- Keeps an actuator's rod eye in the middle of a wide fork, so that the actuator pulls straight along a telescopic boom.
- The fork's two plates have inner faces 70 mm apart. The eye is 25 mm wide, 34 mm across, and centred between them.
- One part fills the gap on each side of the eye. All three sit on a 16 mm pin, and the eye swings a little on it.
- The actuator's 7 kN goes from eye to pin to plates. This part sees only small side forces.
- It is fitted by hand from below, before the pin is pushed through.
- Open to dust and rain; 400 are needed a year.

Each gap is 22.5 mm. I make the spacer 22 mm long, which leaves half a millimetre a side, so the eye stays central but never binds.

It carries no pull, so plain S235 bar is enough, turned, drilled and parted off in one chucking, then zinc plated against rain. The bore is 16.5 mm. That loose fit lets the pin find its way through three loose pieces held up by hand, and the plating can't close it.

The outside is 25 mm. The ring is then over 4 mm thick and bears flat on the eye, while staying inside the eye's 34 mm outline. Half-millimetre chamfers at both ends of the bore lead the pin in.

CAD program (CadQuery, mm):

```python
"""Eye spacer."""

import cadquery as cq

LEAD_IN = 0.5
PIN_D = 16
FORK_HALF = 13
SPACER_D = 25
INNER_TUBE = (70, 70, 6, 12)
INNER_HALF = INNER_TUBE[0] / 2

bore_d = PIN_D + 0.5
d = SPACER_D
length = INNER_HALF - FORK_HALF

# A sleeve with a lead-in at each edge
result = (
    cq.Workplane("XY")
    .circle(d / 2)
    .circle(bore_d / 2)
    .extrude(length / 2, both=True)
    .faces("|Z")
    .edges()
    .chamfer(LEAD_IN)
)
```
